Where wall, door and deck of a cabinet meet, a cap closes the upper corner. Coordinates in mm: x from the centre line, y from mid-length toward this end, z from the floor.
- Below: a corner post ends at z 740.6. Its faces lie at y 303 and x 254, with the corner cut along x + y = 537.
- End panel: reaches x 228 and z 824, corner radius 45. Door: reaches y 251 and z 828, radius 30.
- Sheet deck: top at z 872. Its end slope, from y 336, z 825 up to y 291, stops at x 205; the bend at its foot, 4 mm in outside radius, rounds that sharp corner back to y 330.6. Its side slope, from x 254, z 831 up to x 228, stops at y 165. From there to y 230 the flat ends at x 224.5, and beyond y 230 at x 205.
- Frame post: face at y 265, top at z 870, M4 threads at x 200, z 765 and 800.
- On the deck, at one end of the cabinet: spacers out to x 167, a plate on them out to x 186 from z 888 up, and a sensor bar at x 204 to 228 out to y 222.
- A hand leans on it with 100 N.
- 120 a year.

The cap has to blend an upright wall into two different slopes, and it needs a lug inside that reaches back to the frame. A mould for that would need slides, and 120 a year won't carry it, so I print it in resin and paint it.

The outside follows the post at the bottom and the deck's slopes at the top, with curved transitions between. Gaps are 0.4 mm to the deck's slopes, 0.8 mm to the post and 1 mm round panel and door.

Over the deck the cap ends in a solid ear that rises to 890 and runs out in ramps. It ends 0.2 mm above the sheet and hides the cut-away corner. The side wall is 3 mm thick and the front wall 4 mm, measured level; where the front leans out beside the panel's top, that leaves 3 mm square to its face.

The lug is 4 mm thick with two ribs, and holds on two screws 35 mm apart, so the cap can't turn when someone leans on it.

The part in CadQuery (millimetres):

```python
"""Right corner cap. Here y runs the other way than in the brief: this end lies at negative y."""

import math
import cadquery as cq

SHELL = 3
GAP = 1  # between covers
POST_AT = (200, 245)
WALL_X, WALL_Y, WALL_CORNER, WALL_ROUND = 254, 303, 537, 12
HIGH_SEAM = 741
CAP_SEAM = 165
BROW_X = 205
TOP_Z = 872
TOP_T = 2
TOP_X = 228
TOP_Y = 291
TOP_NOTCH = 230
EAVES = 831
EAR_TOP = 890
PANEL_X = 228
PANEL_Z = (364, 824)
PANEL_ROUND = 45
DOOR_Y = 251
DOOR_Z = (320, 828)
DOOR_ROUND = 30
CAP_LUG_Z = (765, 800)
TUBE = 40
CLEARANCE = {1.6: 1.8, 2.5: 2.9, 3: 3.4, 4: 4.5, 5: 5.5, 6: 6.6, 8: 9, 10: 11}


def outline(points, sketch):
    """A closed wire on a workplane through corners (u, v) or (u, v, radius); the first corner is sharp."""
    spots = [cq.Vector(*p[:2]) for p in points]
    sketch = sketch.moveTo(*points[0][:2])
    for k, p in enumerate(points[1:], 1):
        here = spots[k]
        if len(p) == 2:
            sketch = sketch.lineTo(here.x, here.y)
            continue
        r = p[2]
        back = (spots[k - 1] - here).normalized()
        on = (spots[(k + 1) % len(spots)] - here).normalized()
        half = back.getAngle(on) / 2
        start = here + back * (r / math.tan(half))
        middle = here + (back + on).normalized() * (r / math.sin(half) - r)
        end = here + on * (r / math.tan(half))
        sketch = sketch.lineTo(start.x, start.y).threePointArc((middle.x, middle.y), (end.x, end.y))
    return sketch.close()


def block(x0, x1, y0, y1, z0, z1):
    return cq.Workplane("XY").box(x1 - x0, y1 - y0, z1 - z0, centered=False).translate((x0, y0, z0))


FRAME_TOP_Z = TOP_Z - TOP_T
POST_FACE = POST_AT[1] + TUBE / 2


def lug(z0, z1):
    """Reaches from a corner piece to the frame post."""
    body = block(POST_AT[0] - 9, WALL_X - 1, -POST_FACE - 4, -POST_FACE, z0, z1)
    for z in (z0, z1 - 2.5):
        rib = (
            cq.Workplane("XY", origin=(0, 0, z))
            .polyline([
                (POST_AT[0] + 8, -POST_FACE - 3),
                (PANEL_X + 3, 2 - WALL_Y),
                (WALL_CORNER - WALL_Y - 1, 2 - WALL_Y),
                (WALL_X - 2, WALL_X - WALL_CORNER + 2),
                (WALL_X - 2, -POST_FACE - 3),
            ])
            .close()
            .extrude(2.5)
        )
        body = body.union(rib)
    return body


CAP_ROWS = [
    (HIGH_SEAM + 0.4, WALL_Y, WALL_CORNER - WALL_Y, WALL_X, WALL_CORNER - WALL_X),
    (795, WALL_Y, WALL_CORNER - WALL_Y, WALL_X, WALL_CORNER - WALL_X),
    (PANEL_Z[1], 329, 223, WALL_X, 276),
    (EAVES, 330, 221, WALL_X, 274),
    (TOP_Z, TOP_Y, 212, TOP_X, 261),
    (EAR_TOP - 5, 279, 208, 220, 257),
    (EAR_TOP, 268, 200, 211, 250),
]
CAP_EASE, CREASE_ROUND = (14, 3, 3, 5, 4), 10  # how far above and below each inner row the blend runs


def cap_loft(rows, end, ruled=True):
    wires = [
        outline(
            [(160, -y), (crease, -y, CREASE_ROUND), (x, -side, WALL_ROUND), (x, -end), (160, -end)],
            cq.Workplane("XY", origin=(0, 0, z)),
        ).val()
        for z, y, crease, x, side in rows
    ]
    return cq.Workplane(obj=cq.Solid.makeLoft(wires, ruled))


def mix(a, b, share):
    return tuple(u + share * (v - u) for u, v in zip(a, b))


def blended(rows, eases):
    """Stretches of rows: straight ones, and a curved one round each inner row."""
    stretches = [[rows[0]]]
    for before, row, after, ease in zip(rows, rows[1:], rows[2:], eases):
        start, end = (mix(row, other, ease / abs(other[0] - row[0])) for other in (before, after))
        stretches[-1].append(start)
        stretches += [[start, mix(row, mix(start, end, 0.5), 0.5), end], [end]]
    stretches[-1].append(rows[-1])
    return stretches


inner = [(z, y - 4, crease - 2, x - SHELL, side - 2) for z, y, crease, x, side in CAP_ROWS[:3]] + [
    (EAVES - 2, 324, 219, WALL_X - SHELL, 272),
    (FRAME_TOP_Z + 0.2, TOP_Y - 3, 210, TOP_X - 3, 260),
]

part = cq.Workplane("XY")
for rows in blended(CAP_ROWS, CAP_EASE):
    part = part.union(cap_loft(rows, CAP_SEAM + 0.4, ruled=len(rows) == 2))
part = part.cut(cap_loft([(HIGH_SEAM - 1, *inner[0][1:]), *inner[1:]], CAP_SEAM - 1))
part = part.cut(block(0, BROW_X + 0.4, -400, 0, 0, TOP_Z + 0.2))
part = part.cut(block(0, TOP_X - 3.1, -TOP_NOTCH - 0.4, 0, FRAME_TOP_Z - 5, TOP_Z + 0.2))

front_brow = outline(
    [(0, TOP_Z), (168, TOP_Z), (168, TOP_Z + 1), (198, EAR_TOP + 0.5, 25), (230, EAR_TOP + 0.5), (230, 900), (0, 900)],
    cq.Workplane("XZ"),
).extrude(400)
side_brow = outline(
    [(0, TOP_Z + 0.1), (-228, TOP_Z + 0.1), (-228, TOP_Z + 1), (-256, EAR_TOP + 0.5, 25), (-290, EAR_TOP + 0.5), (-290, 900), (0, 900)],
    cq.Workplane("YZ"),
).extrude(300)
part = part.cut(front_brow).cut(side_brow)

panel = (
    cq.Workplane("XZ", origin=(0, 10 - WALL_Y, sum(PANEL_Z) / 2))
    .rect(2 * (PANEL_X + GAP), PANEL_Z[1] - PANEL_Z[0] + 2 * GAP)
    .extrude(110)
    .edges("|Y")
    .fillet(PANEL_ROUND + GAP)
)
doors = (
    cq.Workplane("YZ", origin=(0, 0, sum(DOOR_Z) / 2))
    .rect(2 * (DOOR_Y + GAP), DOOR_Z[1] - DOOR_Z[0] + 2 * GAP)
    .extrude(300)
    .edges("|X")
    .fillet(DOOR_ROUND + GAP)
)
part = part.cut(panel).cut(doors)

part = part.union(lug(CAP_LUG_Z[0] - 12, CAP_LUG_Z[1] + 10))
lug_holes = (
    cq.Workplane("XZ", origin=(0, -POST_FACE, 0))
    .pushPoints([(POST_AT[0], z) for z in CAP_LUG_Z])
    .circle(CLEARANCE[4] / 2)
    .extrude(5)
)
part = part.cut(lug_holes)

result = part
```
